Two of these connect the stabilising bar of a toy drone to its rocking rotor, one on each side of the mast. The part must hold two 2.2 mm nylon balls 10 mm apart, centre to centre, each on a parallel stud whose neck is 1.1 mm thick, and swivel on them by up to 20° without slack that would blur the control. It is pushed on by hand at assembly and has to stay on in crashes. The pull or push along it is 7 N at the very most. With 200,000 needed a year, it should leave its tool without moving cores.

Snapping over a ball needs a material that gives and springs back, and swivelling on nylon needs low friction. Acetal offers both.

The link is a flat strip, 1.1 mm thick and 1.3 mm wide, with a 4 mm eye at each end. At 7 N the strip sees 7 / (1.1 × 1.3) = 4.9 MPa, so handling sets its size rather than strength.

Each socket is a 2.3 mm sphere, 0.1 mm larger than the ball. At the faces it closes to about 2.0 mm, so its lips overlap the ball by 0.09 mm. Full lips on both faces would trap the mould's core. I therefore leave two opposite quarters of lip on one face and the other two quarters on the other. Each mould half forms the lips on the far face through the gaps in the near one, and the tool opens straight. The gaps also let the lips bend as the ball goes in.

The part in CadQuery (millimetres):

```python
"""Link."""

import cadquery as cq

LINK_LENGTH = 10.0
BALL_D = 2.2
BALL_PLAY = 0.1
LINK_THICK, LINK_EYE_D, LINK_WIDTH = 1.1, 4, 1.3


def socket_quarters(radius, way):
    """Two opposite quarters of a link's eye, from its middle to the face on that side."""
    quarter = cq.Workplane("XY", origin=(0, 0, min(way, 0) * LINK_THICK)).cylinder(
        LINK_THICK, radius, angle=90, centered=(True, True, False)
    )
    return [quarter.rotate((0, 0, 0), (0, 0, 1), turn + 45 * way) for turn in (0, 180)]


def make_link():
    """Lies flat, with a ball socket at x = 0 and at x = LINK_LENGTH. Each socket has two lips on either face, a quarter turn apart, so that it moulds with no undercut."""
    r = (BALL_D + BALL_PLAY) / 2
    link = (
        cq.Workplane("XY")
        .box(LINK_LENGTH, LINK_WIDTH, LINK_THICK, centered=(False, True, True))
        .pushPoints([(0, 0), (LINK_LENGTH, 0)])
        .cylinder(LINK_THICK, LINK_EYE_D / 2)
    )
    ball = cq.Workplane("XY").sphere(r).rotate((0, 0, 0), (0, 0, 1), 10)
    for x in (0, LINK_LENGTH):
        link = link.cut(ball.translate((x, 0, 0)))
        for quarter in socket_quarters(r + 0.02, 1) + socket_quarters(r + 0.02, -1):
            link = link.cut(quarter.translate((x, 0, 0)))
    return link


result = make_link()
```
